One part joins each upright turbojet of a jet pod to its frame post, 36 a year; measure r inward from the engine's axis, y across and z up from the floor. The post's face is at r 134.7, 63.5 mm wide up to z 690, with M8 bolts at y ±18 and 6 mm dowels at y 0, all at z 610 and 656, while the engine's 12.7 mm thick saddles end at r 125, z 500 and 675, each on two 2 mm mica washers with M5 screws at y ±38, and a 6 mm pin at y 0 in the upper one passes on 979 N of upward thrust. The case, at 200 °C, reaches r 117.5 and needs a 3 mm heat mat before it; servos sit on the post's side with 20 mm noses at y ±53, z 610 and M5 screws offset by (-8, -26) and (8, 51) in y and z, and a cowl takes M4 screws at y ±69, z 541 and 556.

Thrust acts 134.7 mm from the post, so the plate passes on 979 × 0.1347 = 132 N m and must hold the pins true. I mill it from 12.7 mm 6061-T6 plate, 156 × 216 mm. Its outer face lies at r 122, which leaves 4.5 mm to the case for the 3 mm mat.

Each saddle sits over a groove 16.7 mm wide and 5 mm deep. On its 2 mm mica washers it then has 2 mm of air all round, so little heat crosses.

The M8, servo and cowl holes are threaded in the plate, so no nuts are needed. The post's dowels are a press fit; the thrust pin slides in its hole.

Weight comes out where the plate is not needed: two windows 56 mm wide, which the 63.5 mm post covers, and two pockets 9.5 mm deep that leave a 3.2 mm floor.

The model, in FreeCAD:

```python
"""Engine panel. Its origin lies on the post's face, at r 134.7, y 0 and z 484 of the brief; its x runs along the brief's y,
its y up and its z toward the engine."""

import FreeCAD as App
import Part
from FreeCAD import Vector

SLAB = 12.7
CLEAR = {3: 3.4, 4: 4.5, 5: 5.5, 6: 6.6, 8: 9}
PRESS = 0.03
SIDES = (1, -1)  # right, left
POST_BOLT_Y = 18
POST_BOLT_Z = (610, 656)
BAND_Z = (500, 675)
ENGINE_PANEL_HALF, ENGINE_PANEL_Z = 78, (484, 700)
SADDLE_SUNK, SADDLE_SCREW_Y, MICA = 3, 38, (5.3, 12, 2)  # a saddle stands on two mica washers, and as far from its groove all round
ENGINE_PANEL_WINDOWS = ((556, 56, 84), (633, 56, 22))  # height of the middle, width, depth; the post covers them
ENGINE_PANEL_POCKET, ENGINE_PANEL_POCKET_AT = (30, 64, 9.5), (47, 544)  # under the mat, one to each side
DOWEL = (6, 16)
ENGINE_PIN = (6, 24)
COWL_SCREW_Y = 69
COWL_SCREW_Z = (541, 556)
SERVO_AT = (53, 610)
SERVO_NOSE = 20
SERVO_SCREWS = ((-26, -8), (51, 8))  # up, across


def on_panel(y, z):
    """A place on the back of an engine panel, from the brief's y and z."""
    return Vector(y, z - ENGINE_PANEL_Z[0], 0)


def rounded_box(middle, wide, long, high, radius):
    """A box with rounded upright edges, standing on the middle of its base."""
    box = Part.makeBox(wide, long, high, middle - Vector(wide / 2, long / 2, 0))
    upright = [e for e in box.Edges if e.BoundBox.ZLength > high / 2]
    return box.makeFillet(radius, upright)


def holes(shape, places, d):
    """Drills through the panel at each place."""
    return shape.cut([Part.makeCylinder(d / 2, SLAB, p) for p in places])


COWL_SCREWS = [on_panel(side * COWL_SCREW_Y, z) for side in SIDES for z in COWL_SCREW_Z]
PANEL_BOLTS = [on_panel(side * POST_BOLT_Y, z) for side in SIDES for z in POST_BOLT_Z]
PANEL_DOWELS = [on_panel(0, z) for z in POST_BOLT_Z]
SERVO_PLACES = [on_panel(side * SERVO_AT[0], SERVO_AT[1]) for side in SIDES]
SERVO_FIXINGS = [p + Vector(across, up, 0) for p in SERVO_PLACES for up, across in SERVO_SCREWS]
SADDLE_SCREWS = [on_panel(side * SADDLE_SCREW_Y, z) for z in BAND_Z for side in SIDES]
PANEL_GROOVE = (SLAB + 2 * MICA[2], SADDLE_SUNK + MICA[2])  # width, depth


def engine_panel_plan():
    low, high = ENGINE_PANEL_Z
    plan = rounded_box(on_panel(0, (low + high) / 2), 2 * ENGINE_PANEL_HALF, high - low, SLAB, 6)
    for z, wide, deep in ENGINE_PANEL_WINDOWS:
        plan = plan.cut(rounded_box(on_panel(0, z), wide, deep, SLAB, 10))
    return plan


def engine_panel_pocket(side):
    (y, z), (wide, long, deep) = ENGINE_PANEL_POCKET_AT, ENGINE_PANEL_POCKET
    return rounded_box(on_panel(side * y, z) + Vector(0, 0, SLAB - deep), wide, long, deep, 6)


def make_engine_panel():
    part = engine_panel_plan()
    width, depth = PANEL_GROOVE
    for z in BAND_Z:
        corner = on_panel(-ENGINE_PANEL_HALF, z - width / 2) + Vector(0, 0, SLAB - depth)
        part = part.cut(Part.makeBox(2 * ENGINE_PANEL_HALF, width, depth, corner))
    for side in SIDES:
        part = part.cut(engine_panel_pocket(side))
    part = holes(part, PANEL_BOLTS, 8)
    part = holes(part, PANEL_DOWELS, DOWEL[0] - PRESS)
    part = holes(part, SERVO_PLACES, SERVO_NOSE + 0.1)
    part = holes(part, SERVO_FIXINGS, 5)
    part = holes(part, COWL_SCREWS, 4)
    part = holes(part, SADDLE_SCREWS, CLEAR[5])
    part = holes(part, [on_panel(0, BAND_Z[1])], ENGINE_PIN[0] + PRESS)
    return part


result = make_engine_panel()
Part.show(result)
```
